A small thumb latch on a pair of saltwater fishing pliers needs a pivot that turns with it and also ends its swing both ways. Taking the top face of the steel plate as datum, the latch above it is 0.6 mm thick with a 3.2 mm hole that has flats 2.4 mm apart; the plate is 2.9 mm thick, and its 3.2 mm hole has flat walls, also 2.4 mm apart, set at two angles. Behind the plate sit a wave washer, which must be held at 0.65 mm high and then pushes back with 50 N, and a plain washer 0.3 mm thick with a 2.2 mm bore. The pliers' spring adds a side pull of about 9 N, and 60,000 are needed a year.

The wave washer's height must not depend on how hard the assembler closes the joint. The rivet therefore has a shoulder that ends 3.55 mm below the datum, 2.9 for the plate and 0.65 for the wave washer. The plain washer is clamped against that step.

The shoulder is 3.1 mm across with two flats 2.3 mm apart. They key it to the latch, and the walls of the plate's hole stop them when the latch is parked and about 3° past shut. With the jaws shut, the latch meets the moving half first.

Soft stainless 304 suits a tail that is rolled over at assembly, and the blank is cold headed with its flats. The blank's tail must be 2.1 mm outside with a 1.3 mm bore, so that the washer slips over it, and rolls out to 3.3 mm over the washer. The model shows it set, swelled to fill the washer's 2.2 mm bore; a blank made to that size could jam in the washer. Even before it swells, its ring section of 2.1 mm² carries the 50 N at 23 MPa. A low domed head, 4.8 mm across, holds the latch down without catching the thumb.

The model, in CadQuery:

```python
"""Rivet."""

import math
import cadquery as cq

STRIP, GRIND = 3, 0.1  # strip, and what is ground off its inner face
PLATE = STRIP - GRIND
LATCH_T = 0.6
RIVET_HEAD_D, RIVET_HEAD_H, RIVET_RIM = 4.8, 1.4, 0.4
RIVET_HOLE, RIVET_HOLE_AF = 3.2, 2.4
RIVET_D, RIVET_AF = RIVET_HOLE - 0.1, RIVET_HOLE_AF - 0.1
TAIL_BORE, ROLL_D, ROLL_H = 1.3, 3.3, 0.4
WAVE_GAP = 0.65
RIVET_DEPTH = PLATE + WAVE_GAP
WASHER_BORE = 2.2
WASHER_H = 0.3

roll_z = -RIVET_DEPTH - WASHER_H
top_z = LATCH_T + RIVET_HEAD_H
dome_h = RIVET_HEAD_H - RIVET_RIM
dome_r = ((RIVET_HEAD_D / 2) ** 2 + dome_h**2) / (2 * dome_h)
dome_mid = (RIVET_HEAD_D / 4, top_z - dome_r + math.sqrt(dome_r**2 - (RIVET_HEAD_D / 4) ** 2))

# rolled tail, shoulder and domed head
part = (
    cq.Workplane("XZ")
    .polyline([
        (0, top_z), (0, -RIVET_DEPTH), (TAIL_BORE / 2, -RIVET_DEPTH), (TAIL_BORE / 2, roll_z - ROLL_H),
        (ROLL_D / 2, roll_z - ROLL_H), (ROLL_D / 2, roll_z), (WASHER_BORE / 2, roll_z), (WASHER_BORE / 2, -RIVET_DEPTH),
        (RIVET_D / 2, -RIVET_DEPTH), (RIVET_D / 2, LATCH_T), (RIVET_HEAD_D / 2, LATCH_T), (RIVET_HEAD_D / 2, LATCH_T + RIVET_RIM),
    ])
    .threePointArc(dome_mid, (0, top_z))
    .close()
    .revolve(360, (0, 0, 0), (0, 1, 0))
    .edges("<Z")
    .fillet(ROLL_H / 2)
)

# flats
flats = (
    cq.Workplane("XY", origin=(0, 0, LATCH_T))
    .pushPoints([(0, -(RIVET_AF + RIVET_D) / 2), (0, (RIVET_AF + RIVET_D) / 2)])
    .rect(RIVET_D, RIVET_D)
    .extrude(-LATCH_T - RIVET_DEPTH)
)

result = part.cut(flats)
```
